A sweeper carries a removable litter container on four cones. This part stops it from jumping off them.

Datum: the foot of the vehicle's rear wall, on its rear face at mid-width. The wall is 2 mm steel, leans back 6°, and is backed by two 40 mm posts centred 400 mm to each side. The container has two beams, 40 mm wide, centred 275 mm to each side. Raised, their flat tops lie 165 mm above the datum, and their ends stop 16 mm short of the wall. The part sits on the wall with its middle 191 mm up the slope, above those ends. The container's own front stays 73 mm behind the wall.

Worst case: a kerb throws the 230 kg container up at 1 g, 1.13 kN at each beam. It lives outdoors. 100 a year.

Two beams push up on a bar that is backed by two posts, so this is a short beam in bending. The wall is only 2 mm thick, so the bar has to reach the posts itself: 840 mm long, it ends at their outer faces.

I use 40 x 40 x 3 square tube in S235. Each beam pushes 125 mm inside a post: 1,130 N x 125 mm = 141 N m, about 31 MPa at the drain hole. Its depth of 40 mm covers the beam ends by about 25 mm and leaves 33 mm to the passing container.

Flat stock would need bending or ribs to be as stiff. The tube only needs two square cuts. Its ends stay open, so gas gets out there while the bar is welded. A 4.5 mm hole in the middle of one wall faces down and drains rain.

The part in build123d (millimetres):

```python
"""Keeper bar. The lift brings the hopper's beams up under it, so that the hopper can't leave its cones.

Drawn about its own middle: z runs along the bar, x down the wall's slope and y away from the wall. The hole faces down.
"""

import math
from build123d import *

TUBE, TUBE_WALL, TUBE_R, VENT = 40, 3, 5, 4.5
REAR_POST_Y = 400
CUT = Mode.SUBTRACT


def sin(angle):
    return math.sin(math.radians(angle))


def cos(angle):
    return math.cos(math.radians(angle))


def boss(d, z0, z1, places=((0, 0),), plane=Plane.XY, mode=Mode.ADD):
    """Extrudes circles from z0 to z1 of a plane."""
    with BuildSketch(plane.offset(z0)) as circles:
        with Locations(*places):
            Circle(d / 2)
    extrude(circles.sketch, z1 - z0, dir=plane.z_dir, mode=mode)


def holes(d, places=((0, 0),), z0=-2000, z1=2000, plane=Plane.XY):
    boss(d, z0, z1, places, plane, CUT)


def sawn(z0, z1, mitre):
    """Keeps what lies between a mitred start and a square end."""
    if mitre:
        split(bisect_by=Plane((0, 0, z0), z_dir=(-sin(mitre), 0, cos(mitre))))
    else:
        split(bisect_by=Plane.XY.offset(z0))
    split(bisect_by=Plane.XY.offset(z1), keep=Keep.BOTTOM)


def tube(z0, z1, w=TUBE, h=TUBE, wall=TUBE_WALL, mitre=0):
    with BuildSketch(Plane.XY.offset(z0 - 20)) as section:
        RectangleRounded(w, h, TUBE_R)
        RectangleRounded(w - 2 * wall, h - 2 * wall, TUBE_R - wall, mode=CUT)
    extrude(section.sketch, z1 - z0 + 40)
    sawn(z0, z1, mitre)


half = REAR_POST_Y + TUBE / 2

with BuildPart() as part:
    tube(-half, half)
    holes(VENT, z0=0, z1=TUBE, plane=Plane.YZ)

result = part.part
```
